Top plate of a slope mower's wheel frame, used wet, 200 a year: it joins four steered legs that press up with as much as 1.3 kN each. From its centre, in mm: leg housings at (±475, ±475), each with four M8 screws on a 94 circle (on x and y) round a 66 boss; 25 bushes at (±282.8, ±282.8); M16 idler bolts at (−85, −262), (135, −262), the same turned 90° and 270°, and (±80, 245), one of each pair moving ±6 square to its side of the frame; a motor at (268, 25) moving ±9 in x, 82.5 pilot, M12 bolts at y ±53.2; another at (0, 273) moving ±13 in y, 32 shaft, M8 feet at (±32, ±26); M6 lift-bracket screws at (±246, ∓142 ±27). An engine housing of 352 rises through the middle, edge beams stand 351 out, and the arm covers are 182 wide inside at 488 out, 153 at 696. The inside of the hood round the plate is 358 out at the middle of each side, 393 at 240 to either side, and 471 along the arms, which leave it through windows 166 wide.

Everything this plate carries sits on one level, so a flat laser-cut sheet does the job with no tooling. I take 6 mm aluminium 5052, which welds well to the beams and arms below and weighs about a third of steel.

The outline follows the hood 5 mm inside it, with an arm at each corner: it is 706 mm across at the middle of its sides, and 776 at 240 to either side. The arms are 172 mm wide where they enter the covers and narrow to 142 with a round nose. That leaves about 5 mm to each cover, so inside the covers fingers can't reach the chain and belt from below. At the arms' roots a straight edge over the beams would let them in: the hood would stand up to 40 mm off it, with the chain right above that edge. So the edge between the arms curves out with the hood. The arms pass the hood's windows at 156 mm, 5 mm clear on each side, and widen again close behind its wall. The opening left there is about 10 mm, which still lets a fingertip through to the chain. Before the plate is made, the arms must widen square at 480 out, which narrows it to about 6 mm; the model still has them widen on a slant, from 480 to 484.

The 410 mm hole clears the engine housing by 29 mm all round. The first motor's pilot slot leaves 14 mm of metal to that hole, and 5 mm to its own bolt slots.

Both motors and every second idler bolt get slots, so belt and chain are tensioned here without extra parts. The four bush seats are reamed to 25 mm, since they hold the bushes that the columns slide in; the other holes stay as cut.

The model, in build123d:

```python
"""Frame plate."""

import math
from collections import namedtuple
from build123d import *

DOWN = (0, 0, -1)
CUT = Mode.SUBTRACT
PITCH = {3: 0.5, 4: 0.7, 5: 0.8, 6: 1, 8: 1.25, 10: 1.5, 12: 1.75, 16: 2, 20: 1.5}  # M20 is a fine thread
Drilled = namedtuple("Drilled", "at along d depth kind")  # kind: clear, reamed, dowel (reamed blind), tapped (blind) or tapped through


def sin(angle):
    return math.sin(math.radians(angle))


def cos(angle):
    return math.cos(math.radians(angle))


def tan(angle):
    return math.tan(math.radians(angle))


def polar(r, angle):
    return r * cos(angle), r * sin(angle)


def ring(across, count, first=0):
    return [polar(across / 2, first + 360 * k / count) for k in range(count)]


def corners(x, y):
    return [(-x, -y), (x, -y), (x, y), (-x, y)]


def shifted(at, spots):
    return [(at[0] + x, at[1] + y) for x, y in spots]


def facing(at, way):
    """A place whose z axis points that way."""
    return Location(Plane(origin=at, z_dir=way))


def holes_at(spots, z, along, d, depth, kind):
    return [Drilled((x, y, z), along, d, depth, kind) for x, y in spots]


def outline(points, radius=0, plane=Plane.XY):
    """A closed outline, with rounded corners if a radius is given."""
    with BuildSketch(plane) as sketch:
        with BuildLine():
            Polyline(*points, close=True)
        make_face()
        if radius:
            fillet(sketch.vertices(), radius)
    return sketch.sketch


def half_section(points):
    return outline(points, plane=Plane.XZ)


def drill(holes):
    """Threads are plain; a blind one has three pitches of core hole and the drill's point below it."""
    for hole in holes:
        r, deep = hole.d / 2, hole.depth
        side = [(r, deep), (0, deep)]
        if hole.kind in ("tapped", "dowel"):
            core, floor = (r - PITCH[hole.d] / 2, deep + 3 * PITCH[hole.d]) if hole.kind == "tapped" else (r - 0.1, deep + 2)
            side = [(r, deep), (core, deep), (core, floor), (0, floor + core / tan(59))]
        tool = Solid.revolve(half_section([(0, 0), (r, 0), *side]).face(), 360, Axis.Z)
        add(facing(hole.at, hole.along) * tool, mode=CUT)


TYRE_R = 203
HALF = (1356 - 2 * TYRE_R) / 2  # the steering axes stand on a square of 950
ARM = HALF * math.sqrt(2)
ARMS = [Rot(0, 0, 90 * k - 45) for k in range(4)]  # x runs out along the arm
SIDES = [Rot(0, 0, 90 * k) for k in range(4)]  # -y runs out from the centre, square to that side
AXES = [tuple((arm * Pos(ARM, 0)).position)[:2] for arm in ARMS]
COLUMN_U = 400
COVER_ROOT = 480
PLATE_T = 6
SIDE_OUT, SHOULDER = 353, (466, 93)  # the edge runs 5 inside the hood: at the middle of each side, and at the hood's corners (along the arm, across it)
FAN_HOLE = 410  # the engine's fan housing rises through the plate
BUSH_D = 25
SHIELD_ROOT, SHIELD_HALF, SHIELD_NOSE, SHIELD_NOSE_U = 78, 86, 71, 696  # the plate fills each corner cover under chain and belt, and keeps fingers out
IDLER_SIDE, STEER_SIDE = [(-85, -262), (135, -262)], [(-80, -245), (80, -245)]
IDLERS = [tuple((side * Pos(*p)).position)[:2] for side, pair in zip(SIDES, (IDLER_SIDE, IDLER_SIDE, STEER_SIDE, IDLER_SIDE)) for p in pair]
IDLER_HOLE = 17
IDLER_SLIDE = 6
TRAVEL_AT, TRAVEL_SLIDE, MOTOR_BOLTS = (268, 25), 9, 106.4  # SAE A flange
STEER_AT, STEER_SLIDE, STEER_FEET = (0, 273), 13, corners(32, 26)
TRAVEL_BOLTS = shifted(TRAVEL_AT, ring(MOTOR_BOLTS, 2, -90))
STEER_BOLTS = shifted(STEER_AT, STEER_FEET)
HOUSING_PCD = 94
STEER_BOSS = 66
ACTUATOR_AT = (246, -142)
ACTUATORS = [Rot(0, 0, turn) * Pos(*ACTUATOR_AT) for turn in (0, 180)]
CLEVIS_BOLTS = 54
CLEVIS_SPOTS = [tuple((place * Pos(0, s * CLEVIS_BOLTS / 2)).position)[:2] for place in ACTUATORS for s in (-1, 1)]
FRAME_HOLES = holes_at(ring(2 * COLUMN_U, 4, -45), PLATE_T, DOWN, BUSH_D, PLATE_T, "reamed")


def idler_holes():
    with BuildSketch(mode=Mode.PRIVATE) as holes:
        with Locations(*IDLERS[::2]):
            Circle(IDLER_HOLE / 2)
        for k, spot in enumerate(IDLERS[1::2]):
            with Locations(spot):
                SlotCenterToCenter(2 * IDLER_SLIDE, IDLER_HOLE, rotation=90 * k + 90)
    return holes.sketch


side = [SHOULDER, (SHOULDER[0], SHIELD_ROOT), (COVER_ROOT, SHIELD_ROOT), (COVER_ROOT + 4, SHIELD_HALF), (SHIELD_NOSE_U, SHIELD_NOSE)]
arm_edges = [[(arm * Pos(u, v)).position for u, v in [(u, -v) for u, v in side] + side[::-1]] for arm in ARMS]
with BuildPart() as plate:
    with BuildSketch():
        with BuildLine():
            for before, turn, after in zip(arm_edges[-1:] + arm_edges, SIDES, arm_edges):
                ThreePointArc(before[-1], (turn * Pos(0, -SIDE_OUT)).position, after[0])  # hollow, like the hood's side
                Polyline(*after)
        make_face()
        with Locations(*ring(2 * SHIELD_NOSE_U, 4, -45)):
            Circle(SHIELD_NOSE)
        with Locations(*AXES):
            Circle(STEER_BOSS / 2 + 1, mode=CUT)
            with Locations(*ring(HOUSING_PCD, 4)):
                Circle(4.5, mode=CUT)
        Circle(FAN_HOLE / 2, mode=CUT)
        with Locations(*CLEVIS_SPOTS):
            Circle(3.3, mode=CUT)
        add(idler_holes(), mode=CUT)
        for spots, d, slide, angle in (([TRAVEL_AT], 83, TRAVEL_SLIDE, 0), (TRAVEL_BOLTS, 13, TRAVEL_SLIDE, 0), ([STEER_AT], 34, STEER_SLIDE, 90), (STEER_BOLTS, 9, STEER_SLIDE, 90)):
            with Locations(*spots):
                SlotCenterToCenter(2 * slide, d, rotation=angle, mode=CUT)
    extrude(amount=PLATE_T)
    drill(FRAME_HOLES)

result = plate.part
```
